A 45 g pocket flashlight needs something to hold it on a pocket edge, lens up or lens down, and on a cap's peak with the lens forward, on cloth up to 3 mm thick. It should press with 2 to 4 N. It mounts on the housing's neck, a groove 18.4 mm across and 4.6 mm long between shoulders 20 mm across; the wall there is 0.7 mm, so it can't be drilled. From the neck's rear shoulder, the light's front is 25.3 mm forward and its tail 31.7 mm back. Forward of the neck, the head has a flat side 10.5 mm from the axis. Behind it a 19.2 mm grip runs from 2.8 to 17.9 mm back, and a 20.8 mm cap starts at 20.7 mm. Stay within the light's length and 25 mm from its axis. It should go on without tools. We need 30,000 a year.

Cloth must enter from either end, so I fold one strip into two legs. It is 420 stainless, 0.6 mm thick and 5 mm wide, blanked and formed soft, then hardened and blackened.

A collar 4.4 mm wide wraps 224° of the neck, and the shoulders stop it sliding. On the neck its flared ends stand 16.3 mm apart, so each wing opens about 1 mm further as it snaps on. Reliefs beside the blade's root free the wings from it.

From the collar the strip steps out over the head and runs forward, 2 mm clear of the flat. It folds back and bears on the grip: this leg opens toward the tail. Just behind that it folds again and runs forward to a tip flared at 35°, open toward the lens.

A 1.5 mm slot softens each leg. On thick cloth I estimate 4 N from the outer leg and 3.3 N from the inner. At the inner slot, 32 mm away, that gives 3.3 × 32 / 0.21 mm³ = 500 MPa, well within hardened 420. Bends are at least 1.5 thicknesses inside.

The program draws the clip free, as it's formed; the sizes above are those on the light. Formed to the shape that it takes there, it would miss the 2 N: the legs would only touch, and the inner one would press with about 1.3 N on 3 mm cloth. So the strip is bent further: 8° at the blade's first bend and 3° at the front fold for the inner leg, and 7° round each wing, for about 5 N on the neck. Free, the flared ends stand 14.6 mm apart, and the inner leg reaches 4.6 mm inside the grip's surface. At 1.3 / 3 = 0.43 N/mm that gives 2 N before any cloth goes in, and 3.3 N on 3 mm. The front fold can't take more, as the leg then clears the blade by only 0.1 mm.

The outer leg needs a bend of 4° more at the rear fold. Formed soft, that would drive one leg through the other, so this fold is drawn as it sits and is set cold after hardening; try this on samples first, and look for cracks. Over the leg's 29 mm, 4° is worth 2 mm. At about 0.8 N/mm that gives 1.6 N with no cloth, 2 N on 0.5 mm and 4 N on 3 mm; 5° would give 4.4 N.

CAD program (CadQuery, mm):

```python
"""Clip, drawn free, as it's formed. The light springs its wings and legs outward.

The blade starts along +x, toward the lens, from the collar's rear edge; the light's axis is the x axis.
"""

from math import atan, copysign, cos, degrees, radians, sin
import cadquery as cq

SLIP = 0.1
BODY_D = 20
NECK_D = 18.4
CLIP_T = 0.6
CLIP_W = 5
COLLAR_W = 4.4
# Degrees bent further than they sit on the light. The rear fold is drawn as it sits, and is set 4 degrees further after hardening.
COLLAR_SET, ROOT_SET, FRONT_SET = 7, 8, 3  # with more at the front fold, the inner leg would meet the blade's knee
INNER_RUNS = [(2.5, 82 + ROOT_SET, 0.9), (1.3, -80, 1), (13.4, 188 + FRONT_SET, 1.35), (31.1, 18, 3), (0.7, -68, 5.7), (2.4, -145, 1)]
FRONT_FOLD = 2  # which of these runs ends in it
OUTER_RUNS = [(3.4, 11, 115), (2.8, 29, 6)]
TIP_L, TIP_R, TAPER_L = 7, 1.5, 7
SLOT_W, OUTER_SLOT, INNER_SLOT_START = 1.5, (2.4, 27.5), 2.7  # along each leg from its fold; the outer one ends clear of the flare's bend
INNER_SLOT_END = 14
BACK_W, BACK_R, COLLAR_WRAP, FLARE, FLARE_R, FLARE_L = 5.4, 2, 112, 35, 1, 1.1
RELIEF_W, RELIEF_L = 1, 2
BACK_ANGLE = 2 * degrees(atan(BACK_W / (NECK_D - 2 * BACK_R)))
WING_ANGLE = COLLAR_WRAP - BACK_ANGLE + COLLAR_SET
WING_R = (NECK_D + CLIP_T) / 2 * (1 - COLLAR_SET / WING_ANGLE) - CLIP_T / 2  # tighter than the neck, for the same length of strip
COLLAR_RUNS = [(BACK_W / 2, -BACK_ANGLE, BACK_R), (BACK_W / 2, -WING_ANGLE, WING_R), (CLIP_T + SLIP, FLARE, FLARE_R)]


def ahead(at, length):
    x, y, way = at
    return x + length * cos(way), y + length * sin(way), way


def turned(at, angle, radius):
    x, y, way = at
    end, r = way + radians(angle), copysign(radius, angle)
    return x + r * (sin(end) - sin(way)), y + r * (cos(way) - cos(end)), end


def strip_line(runs, tip):
    """The edges along the middle of the clip's strip, from the back of the collar.

    Each is a tuple of points (x, y, heading): two for a straight, three for a bend.
    """
    at, edges = (0, (NECK_D + CLIP_T) / 2, 0), []
    for straight, angle, radius in runs:
        bend, r = ahead(at, straight), radius + CLIP_T / 2
        edges += [(at, bend), (bend, turned(bend, angle / 2, r), turned(bend, angle, r))]
        at = edges[-1][-1]
    edges.append((at, ahead(at, tip)))
    return edges


def beside(edges, offset):
    """The points of the edges, moved to the left by the offset."""
    return [[(x - offset * sin(way), y + offset * cos(way)) for x, y, way in edge] for edge in edges]


def draw(sketch, edges):
    for _, *to in edges:
        sketch = sketch.threePointArc(*to) if len(to) == 2 else sketch.lineTo(*to[0])
    return sketch


def strip(plane, edges):
    """The closed outline of the strip around its middle line."""
    left = beside(edges, CLIP_T / 2)
    right = [edge[::-1] for edge in reversed(beside(edges, -CLIP_T / 2))]
    outline = draw(cq.Workplane(plane).moveTo(*left[0][0]), left)
    return draw(outline.lineTo(*right[0][0]), right).close()


def on_strip(start, end):
    """The plane of the blade between two points of its middle line, with its origin at the second."""
    way = end - start
    return cq.Workplane(cq.Plane(origin=end, xDir=way, normal=(-way.y, way.x, 0)))


def slot(leg, start, end):
    points = beside(leg, 0)
    path = draw(cq.Workplane("XY").moveTo(*points[0][0]), points).wire().val()
    a, b = (path.positionAt(s / path.Length()) for s in (start, end))
    length = (b - a).Length
    return on_strip(a, b).center(-length / 2, 0).slot2D(length, SLOT_W)


blade, fold = strip_line(INNER_RUNS + OUTER_RUNS, TIP_L), 2 * len(INNER_RUNS)
wing = strip_line(COLLAR_RUNS, FLARE_L)

tip_z, tip_y, _ = wing[-1][-1]
# relief on both sides of the blade's root
relief = (
    cq.Workplane("XZ")
    .center(COLLAR_W, 0)
    .rect(2 * RELIEF_L, CLIP_W + 2 * RELIEF_W)
    .extrude(-BODY_D)
)
collar = (
    strip("ZY", wing)
    .extrude(-COLLAR_W)
    .faces(cq.selectors.NearestToPointSelector((COLLAR_W / 2, tip_y, tip_z)))
    .edges("not |X")
    .fillet(FLARE_R)
    .mirror("XY", union=True)
    .cut(relief)
)

# tapered, round tip
tip_scrap = (
    on_strip(*(cq.Vector(x, y, 0) for x, y, _ in blade[-1]))
    .moveTo(-TAPER_L, -CLIP_W / 2)
    .lineTo(-TIP_R, -TIP_R)
    .threePointArc((0, 0), (-TIP_R, TIP_R))
    .lineTo(-TAPER_L, CLIP_W / 2)
    .lineTo(-TAPER_L, CLIP_W)
    .lineTo(TAPER_L, CLIP_W)
    .lineTo(TAPER_L, -CLIP_W)
    .lineTo(-TAPER_L, -CLIP_W)
    .close()
    .extrude(CLIP_W, both=True)
)
outer_leg = (
    strip("XY", blade[fold:])
    .extrude(CLIP_W / 2, both=True)
    .cut(slot(blade[fold:], *OUTER_SLOT).extrude(CLIP_W, both=True))
    .cut(tip_scrap)
)

inner_slot = slot(blade[2 * FRONT_FOLD + 2:fold], INNER_SLOT_START, INNER_SLOT_END)
clip = (
    strip("XY", blade[:fold])
    .extrude(CLIP_W / 2, both=True)
    .cut(inner_slot.extrude(0.55 * CLIP_T, both=True))  # just through the leg, short of the blade's knee
    .union(outer_leg)
    .union(collar)
)

result = clip
```
